A long thin shaft runs inside a tubular one down a robot's forearm and brings the drive for the last axis from a belt pulley to the wrist. Distances are in mm from the point where the wrist's bevel gears meet. The bevel pinion has a 6 mm bore with a flat 0.6 deep, from 15.5 to 22.3. Two drawn-cup needle bearings for an 8 mm shaft, without inner rings, sit in the tube at 34 to 44 and 330 to 340. Between them the tube's bore is 11. The pulley covers 345 to 359 and has an 8 mm bore with the same flat. Peak torque is 0.42 N m at up to 2,600 rpm. Twist should stay below half a degree. Each robot has one; 1,000 a year.

The needles run straight on the shaft, so its surface must be hard and ground. Shafting of 8 mm h6 is sold like that at 60 HRC, which leaves only the two ends to turn and flat.

The front end is turned to 6 mm from 17 to 22.3 mm, which ends it 1.5 mm inside the pinion's front face, and its shoulder stops the pinion. Torsion there is 16×420/(π×6³) = 10 MPa. Flats 0.6 mm deep drive the pinion and the pulley. The shaft ends at 360 mm, 1 mm past the pulley.

Between pinion and pulley it twists by 420×330/(80,000×402) = 0.0043 rad, or a quarter of a degree. So 8 mm is stiff enough, and it leaves 1.5 mm of room all round in the tube.

The model, in OpenSCAD:

```openscad
/* Inner shaft. */

$fn = 96;
eps = 0.1;

FOREARM = 589;
BELT_AT = [161, 141];
INNER_SHAFT = 8;
CROSS_AT = [-96, 0];
TURN_BEVEL_BORE = 6;
TURN_BEVEL_END = 22.3;
FLAT = 0.6;  // depth of the driving flat on a shaft
APEX = FOREARM + CROSS_AT[0];
INNER_START = 17;
INNER_END = APEX - BELT_AT[1] + 8;
PULLEY_WIDE = 14;
LEAD = 0.3;  // lead-in chamfer

// A flat on the +x side.
module driving_flat(d, from, to) {
    translate([d / 2 - FLAT, -9, from])
        cube([FLAT + 1, 18, to - from]);
}

// The seat of the bevel pinion, run a little way into the shaft.
module pinion_seat() {
    r = TURN_BEVEL_BORE / 2;
    top = TURN_BEVEL_END + eps;
    difference() {
        rotate_extrude()
            polygon([
                [0, INNER_START], [r - LEAD, INNER_START], [r, INNER_START + LEAD],
                [r, top], [0, top]
            ]);
        driving_flat(TURN_BEVEL_BORE, INNER_START - 4, top + eps);
    }
}

// h6 and 60 HRC as sold: the needles run on it
module main_shaft() {
    r = INNER_SHAFT / 2;
    difference() {
        rotate_extrude()
            polygon([
                [0, TURN_BEVEL_END], [r - LEAD, TURN_BEVEL_END], [r, TURN_BEVEL_END + LEAD],
                [r, INNER_END - LEAD], [r - LEAD, INNER_END], [0, INNER_END]
            ]);
        driving_flat(INNER_SHAFT, INNER_END - PULLEY_WIDE - 1, INNER_END + 4);
    }
}

union() {
    pinion_seat();
    main_shaft();
}
```
